Two fire extinguishers ride upright on a shelf of a greenhouse rail car. Each stands in one of these holders, which keeps its foot from wandering.

- The bottle is 100 mm in diameter, 560 mm tall with its valve, and weighs 5.5 kg.
- It stands on the steel shelf itself, which has a 12 mm drain hole under the bottle's middle.
- The car brakes at 0.8 m/s². At the track's end it may run onto its buffers, which are 80 mm long, at up to 0.8 m/s.
- Anyone must be able to lift the bottle straight out with one hand.
- The bottle's discharge horn hangs beside it and ends 195 mm above the shelf.
- The other bottle's middle is 144 mm away.
- Air is damp, and water may run down the bottle.
- 24 a year.

The bottle stands by itself at this braking: 0.8 m/s² is 0.08 of its weight, and with its middle about 260 mm up it would take nearly 0.2 to tip it. In braking, the holder only has to stop it from creeping. A run onto the end buffers is harder: to stop from 0.8 m/s within 80 mm takes at least 4 m/s², 0.4 of the weight, and the bottle tips. With 2 mm of play in a ring 45 mm high it leans less than 3° before the ring holds it, at the upper edge in front and at the foot behind. At so small an angle friction keeps it from riding up, so a plain ring is enough.

Steel tube, 108 mm outside with a 3 mm wall, has a bore of 102 mm. That gives 1 mm all round, loose enough to lift the bottle out and close enough to keep it from rattling far. Welded tube may be 1% under size, though, which takes 1.1 mm off the bore, and it has a seam inside: grind the seam flush, and try a bottle in each ring before it is welded on. At 45 mm high, the ring guides the foot yet ends well below the horn.

S235 tube is sawn to length, notched and welded to the shelf, then painted with it. The ring has no floor of its own, but the bottle's foot covers the shelf's drain, so in an unbroken ring water would stand in the gap round the bottle, up to 45 mm deep. Two notches in the lower edge, opposite each other, 10 mm wide and 5 mm high, and kept free of weld, let it out onto the shelf, all but what clings in so narrow a gap. They face sideways, square to the car's travel: when the bottle leans on the end buffers its heel rises nearly 5 mm, and there it should meet whole wall. Beside its neighbour the ring leaves a 36 mm gap.

The model, in CadQuery:

```python
"""Bottle cup."""

import cadquery as cq

CUP = (108, 3, 45)
NOTCH = (10, 5)  # width and height; two let water out, at the sides as the car travels along y; no weld here

cup = (
    cq.Workplane("XY")
    .circle(CUP[0] / 2)
    .circle(CUP[0] / 2 - CUP[1])
    .extrude(CUP[2])
)
notches = cq.Workplane("XY").box(CUP[0] + 2, *NOTCH, centered=(True, True, False))

result = cup.cut(notches)
```
